Each mopping robot rolls on two soft tyres, 200,000 a year in all, which must grip wet, soapy tiles without marking them and must not creep round their hubs. The acetal hub offers a drum 20 mm across and 15.5 mm long, between a 22.8 mm flange and a 21.4 mm lip, with four equally spaced ribs along it, 2.4 mm wide and 0.6 mm high. The rolling diameter should be 23.5 to 25 mm, and a tyre carries up to 2.8 N and pulls with up to 1.4 N; it is fitted by hand, without adhesive.

Fitting by hand and gripping without glue both call for an elastic sleeve. I mould it in non-marking TPE of 55 Shore A with a free bore of 19.4 mm, so the drum stretches it by 3%. It passes over the low lip and fills the 15.5 mm groove, which holds it sideways.

Soap can defeat friction on the drum, so four slots in the bore fit over the ribs and carry the drive. At 10 mm radius the four share 1.4 × 12 / 10 = 1.7 N, which is little for their length.

The free outside diameter is 24 mm and grows to 24.5 mm at most when stretched. That leaves 2.3 mm of rubber, or 1.4 mm over the slots. Seventy-two fine grooves, 0.25 mm deep, give water somewhere to go under the tread. The last millimetre at the lip end is stepped down and its edge rounded.

CAD program (CadQuery, mm):

```python
"""Tyre."""

import cadquery as cq

WHEEL_D = 24
WHEEL_W = 18.5
DRUM_D = 20
TREADS = 72
FLANGE_T = 1.8
LIP_T = 1.2
TYRE_STRETCH = 0.6
KEYS, KEY_W, KEY_H = 4, 2.4, 0.6  # ribs on the drum that drive the tyre


def tyre_keys():
    return (
        cq.Workplane("XY", origin=(0, 0, FLANGE_T))
        .polarArray(DRUM_D / 2, 0, 360, KEYS)
        .rect(2 * KEY_H, KEY_W)
        .extrude(WHEEL_W - LIP_T - FLANGE_T)
    )


r, inner, z0, z1 = WHEEL_D / 2, (DRUM_D - TYRE_STRETCH) / 2, FLANGE_T, WHEEL_W - LIP_T

treads = (
    cq.Workplane("XY", origin=(0, 0, z0))
    .polarArray(r + 0.05, 180 / TREADS, 360, TREADS)
    .circle(0.3)
    .extrude(z1 - z0)
)

tyre = (  # drawn free; it is stretched over the drum
    cq.Workplane("XZ")
    .polyline([(inner, z0), (r, z0), (r, z1 - 1), (r - 0.35, z1 - 1), (r - 0.35, z1), (inner, z1)])
    .close()
    .revolve(360, (0, 0, 0), (0, 1, 0))
    .faces(">Z")
    .edges(cq.selectors.RadiusNthSelector(-1))
    .fillet(0.5)
    .cut(treads)
    .cut(tyre_keys())
)

result = tyre
```
